This part passes the push of an air actuator into the fabric on a fingertip of a rehabilitation glove.

Neighbours, with heights above the fabric:
- The actuator ends in a rubber button, 11 mm wide and 5.8 mm long, on a 7 mm neck. Its axis is 12.5 mm up and runs along the finger. It must go in and out from the side, without tools.
- A nylon stud of oval section, 6 × 2.4 mm with its long side across the finger, stands 3.9 mm out of the fabric, under the middle of the button. Round its foot is a hard shoulder, 10 mm across the finger and 7 mm along it, flush with the fabric. The part is fixed to it for good before the actuator goes in.

Loads: 20 N forward along the axis, 8 N back.

Room: 20 mm across the finger, 25 mm high. Edges must not catch clothing. 80,000 a year.

The button has to be held both ways along the finger yet leave sideways. That gives a hood with two end walls and one open side. A keyhole in the rear wall has a 6.8 mm seat behind 5.6 mm lips, so the 7 mm rubber neck snaps in. The room is 5.9 mm long, which leaves the button 0.1 mm of play.

I mould it in PA6, which is tough enough for 1.8 mm end walls. One slide forms the room through the window and another the keyhole.

The stud passes a 1.7 mm floor and is staked over with a hot tip. The roof stops 4 mm past the axis on the open side, so that the tip can lean in.

At 12.5 mm height, 20 N tips the cap with 250 N mm. The sole bears on the shoulder's edge, 3.5 mm ahead of the stud's middle, so the stud is pulled with about 71 N, or 5.4 MPa. Outside it is 16.5 mm wide, 9.5 mm long and 20.5 mm high, with a round roof. Square outer edges on the end walls, and round the window and the keyhole, would catch a sleeve, so they all have a 0.5 mm round. That leaves 0.6 mm of flat where draft thins the end walls to 1.6 mm. The sole's edges lie on the fabric and stay square.

The part in build123d (millimetres):

```python
"""Tip cap."""

import math
from build123d import *

AXIS_H = 12.5  # above the fabric, on which the sole lies at z = 0
NECK_D = 7
HOOD_RISE = 8  # of the roof above the axis
HOOD_WALL = 1.6
HOOD_END = 1.8
HOOD_ROOF = 4  # how far the roof reaches past the axis on the open side
NECK_SEAT, NECK_LIPS = 6.8, 5.6  # the keyhole in an end wall, and its throat
CAP_L, CAP_W, CAP_R = 9.5, 16.5, 5
CAP_EDGE = 0.5  # the round on its outer edges, which must not catch clothing
HOLDER_L = 18
CAP_SHANK = (6, 2.4)
CAP_FLOOR = 1.7  # under the staked head
SHANK_PLAY = 0.2
DRAFT = 1
PIN_DRAFT = 0.6


def eased(corners):
    """Corners (x, y) or (x, y, radius), each radius cut down to what its two sides have room for."""
    spots = [Vector(c[0], c[1]) for c in corners]
    halves = [math.tan(math.radians((b - a).get_angle(c - b)) / 2) for a, b, c in zip(spots[-1:] + spots, spots, spots[1:] + spots[:1])]
    wants = [(c[2] if len(c) > 2 and half > 0.01 else 0) * half for c, half in zip(corners, halves)]
    shares = [min(1, 0.96 * (b - a).length / max(u + v, 1e-9)) for a, b, u, v in zip(spots, spots[1:] + spots[:1], wants, wants[1:] + wants[:1])]
    return [(p.X, p.Y, want * min(shares[k - 1], shares[k]) / half if want else 0) for k, (p, want, half) in enumerate(zip(spots, wants, halves))]


def rounded_path(spots, radii, closed=False):
    """Straight runs through the spots, with an arc of the given radius in each corner."""
    edges, ends = [], []
    for k, (b, radius) in enumerate(zip(spots, radii)):
        if not radius:
            ends.append((b, None, b))
            continue
        back, on = (spots[k - 1] - b).normalized(), (spots[(k + 1) % len(spots)] - b).normalized()
        half = math.radians(back.get_angle(on)) / 2
        ends.append((b + back * (radius / math.tan(half)), b + (back + on).normalized() * (radius / math.sin(half) - radius), b + on * (radius / math.tan(half))))
    for k, (start, middle, end) in enumerate(ends):
        if middle is not None:
            edges.append(Edge.make_three_point_arc(start, middle, end))
        onward = ends[(k + 1) % len(ends)][0]
        if (closed or k + 1 < len(ends)) and (onward - end).length > 1e-6:
            edges.append(Edge.make_line(end, onward))
    return Wire(edges)


def rounded(corners):
    """The face inside a polygon with round corners, looking up."""
    corners = eased(corners)
    if sum(a[0] * b[1] - a[1] * b[0] for a, b in zip(corners, corners[1:] + corners[:1])) < 0:
        corners.reverse()
    return Face(rounded_path([Vector(x, y) for x, y, _ in corners], [r for *_, r in corners], closed=True))


def mirrored(half):
    """A polygon's right half, and its left."""
    return half + [(-x, *rest) for x, *rest in reversed(half) if x]


def stud_hole(shank, height):
    """Takes the stud from z = 0 up; it has the stud's draft, and a lead-in."""
    with BuildPart() as hole:
        with BuildSketch():
            SlotOverall(*(size + SHANK_PLAY for size in shank))
        extrude(amount=height, taper=PIN_DRAFT)
        with BuildSketch():
            SlotOverall(*(size + SHANK_PLAY + 0.6 for size in shank))
        extrude(amount=0.5, taper=45)
    return hole.part


FAR = 2 * CAP_W  # how far the cuts for window and keyhole reach out of the cap
RISE = FAR * math.tan(math.radians(DRAFT / 2))


def hood_room(width, radius, axis, start, end):
    """The room in the cap from y = start to end, its window toward +x."""
    half, lean, height = width / 2 - HOOD_WALL - 0.15, RISE / FAR, axis + HOOD_RISE
    top = height - HOOD_WALL
    across = Plane.XZ * rounded([(-half, HOOD_WALL + RISE / 2, 0.8), (FAR, HOOD_WALL - RISE / 2), (FAR, height + 3), (HOOD_ROOF, height + 2), (HOOD_ROOF, top + 0.05), (-half + 0.15, top - 0.05, radius - HOOD_WALL)])
    plan = rounded([(-half - 1, start + half * lean), (FAR, start - RISE), (FAR, end + RISE), (-half - 1, end - half * lean)])
    with BuildPart() as room:
        extrude(across, amount=2 * HOLDER_L, both=True)
        extrude(plan, amount=height + 4, mode=Mode.INTERSECT)
        fillet([e for wall in room.faces().filter_by(lambda f: abs(f.normal_at().Y) > 0.9) for e in wall.edges() if e.center().X < HOOD_ROOF - 0.1 or e.center().Z < 2 * HOOD_WALL], 0.5)
    return room.part


def keyhole(axis, y, length):
    """The slot through an end wall, from y on: a seat for the neck behind two lips, and a lead-in from +x."""
    lips, mouth = NECK_LIPS / 2, NECK_D / 2 + 0.2
    with BuildPart() as slot:
        with BuildSketch(Plane.XZ.offset(-y)):
            with Locations((0, axis)):
                Circle(NECK_SEAT / 2)
                Polygon((0, -lips), (lips, -lips), (CAP_W / 2, -mouth), (FAR, -mouth), (FAR, mouth), (CAP_W / 2, mouth), (lips, lips), (0, lips), align=None)
        extrude(amount=-length)
    return slot.part


def cap_room():
    return hood_room(CAP_W, CAP_R, AXIS_H, HOOD_END, CAP_L - HOOD_END)


def cap_keyhole():
    return keyhole(AXIS_H, HOOD_END + 0.6, -FAR)


def hood(width, radius, height, start, end):
    """The outside of the cap from y = start to end: a block with draft under a round roof."""
    roof = Plane.XZ * rounded(mirrored([(width / 2, 0), (width / 2 - 0.3, height, radius)]))
    with BuildPart() as block:
        with BuildSketch():
            with Locations((0, (start + end) / 2)):
                Rectangle(width + 0.2, end - start)
        extrude(amount=height + 1, taper=DRAFT / 2)
        extrude(roof, amount=2 * HOLDER_L, both=True, mode=Mode.INTERSECT)
    return block.part


def outer_edges(piece, block):
    """Those round both ends of the block, and round the window and the keyhole; the sole's lie on the fabric."""
    rear, *sides, front = block.faces().sort_by(Axis.Y)
    touched = lambda e, faces: sum(f.distance_to(e.center()) < 0.01 for f in faces)
    # An edge on two of the sides is only the seam where the round roof starts
    return [e for e in piece.edges() if e.center().Z > 0.1 and (touched(e, [rear, front]) or touched(e, sides) == 1)]


block = hood(CAP_W, CAP_R, AXIS_H + HOOD_RISE, 0, CAP_L)
hollows = [cap_room(), cap_keyhole(), Pos(0, CAP_L / 2, 0) * stud_hole(CAP_SHANK, 2 * CAP_FLOOR)]
with BuildPart() as piece:
    add(block)
    add(hollows, mode=Mode.SUBTRACT)
    fillet(outer_edges(piece, block), CAP_EDGE)

result = piece.part
```
